An operator sets open wafer cassettes onto a flat plate, between two low side rails. One rail design should serve both sides.
- Origin: middle of the wafer row, on the plate's top face. x points outward, y to the rear.
- The rail's guiding face is at x 68, beside the cassette's bottom track. The plate below ends at x 85.
- The track has a centre notch at y 0. A 4 mm pin must reach 4 mm into it from the rail, 3.5 mm above the plate.
- A front bar ends at y −134.5, and a sensor block begins at y 42.5.
- The rail must guide in a cassette that is set down a few millimetres off.
- Hand push: 20 N in any direction.
- Nothing may stand proud on top, where cassettes pass. It is wiped with dilute isopropanol, in Class 1 clean air.
- 120 a year.

Guiding a cassette by hand calls for a slope above and a straight face below. The rail is 12 mm high. A 5 mm chamfer at 45° leads the cassette in, and the 7 mm of upright face under it holds it sideways. The pin sits in the middle of that face, with 1.5 mm above and below.

The notch is at y 0, but front bar and sensor block push the rail's middle to y −46.5. A single hole would therefore make a left and a right rail. I drill two, 46.5 mm either side of the middle, and each side uses one. The pin is a grooved one, which holds in a drilled hole. The rail is 174 mm long and keeps 1 to 2 mm from its neighbours.

It is milled from 6061-T6 and anodised. Three M3 screws hold it, with their heads sunk below the top. They stand 5.5 mm from the outer edge, so a 20 N push outward at the rail's top loads them with 20 × 12 / 5.5 = 44 N together.

The model, in CadQuery:

```python
"""Nest rail, as it stands on the right.

The origin is on the plate's top face, at the guiding face and the middle of the rail's length: x 68, y -46.5 from the middle of the wafer row."""

import cadquery as cq

SIDES = (-1, 1)
CLEAR = {2: 2.4, 3: 3.4, 4: 4.5, 5: 5.5, 6: 6.6, 8: 9}
COUNTERBORE = {3: 6.5, 4: 8, 5: 10, 6: 11}
SUNK = {m: m + 0.5 for m in COUNTERBORE}
LEAD_IN = 0.5
DOWEL_D, DOWEL_L, DOWEL_OUT = 4, 10, 4  # half-length grooved pin ISO 8741, and how far it stands out of the rail
BATCH_Y = -155.5
NEST_HALF = 85
NEST_RAIL_H = 12
NEST_RAIL_IN, NEST_RAIL_Y, NEST_LEAD_IN, NEST_RAIL_SCREW_X, NEST_RAIL_SCREW_DY = 68, (-289, -115), 5, 79.5, (-62, 0, 62)
NOTCH_PIN_Z = (NEST_RAIL_H - NEST_LEAD_IN) / 2  # the pins take the centre notches of the cassette's tracks, SEMI E1

wide = NEST_HALF - NEST_RAIL_IN
rail = (
    cq.Workplane("XZ")
    .polyline([
        (0, 0),
        (wide, 0),
        (wide, NEST_RAIL_H),
        (NEST_LEAD_IN, NEST_RAIL_H),
        (0, NEST_RAIL_H - NEST_LEAD_IN),
    ])
    .close()
    .extrude((NEST_RAIL_Y[1] - NEST_RAIL_Y[0]) / 2, both=True)
)
rail = (
    rail.faces(">Z")
    .workplane(origin=(0, 0, 0))
    .pushPoints([(NEST_RAIL_SCREW_X - NEST_RAIL_IN, dy) for dy in NEST_RAIL_SCREW_DY])
    .cboreHole(CLEAR[3], COUNTERBORE[3], SUNK[3])
)
rail = (
    rail.faces("<X")
    .workplane(origin=(0, 0, 0))
    .pushPoints([(t * (BATCH_Y - sum(NEST_RAIL_Y) / 2), NOTCH_PIN_Z) for t in SIDES])  # one for each hand
    .hole(DOWEL_D, DOWEL_L - DOWEL_OUT + 1)
)
rail = rail.faces("<X").edges("%CIRCLE").chamfer(LEAD_IN)

result = rail
```
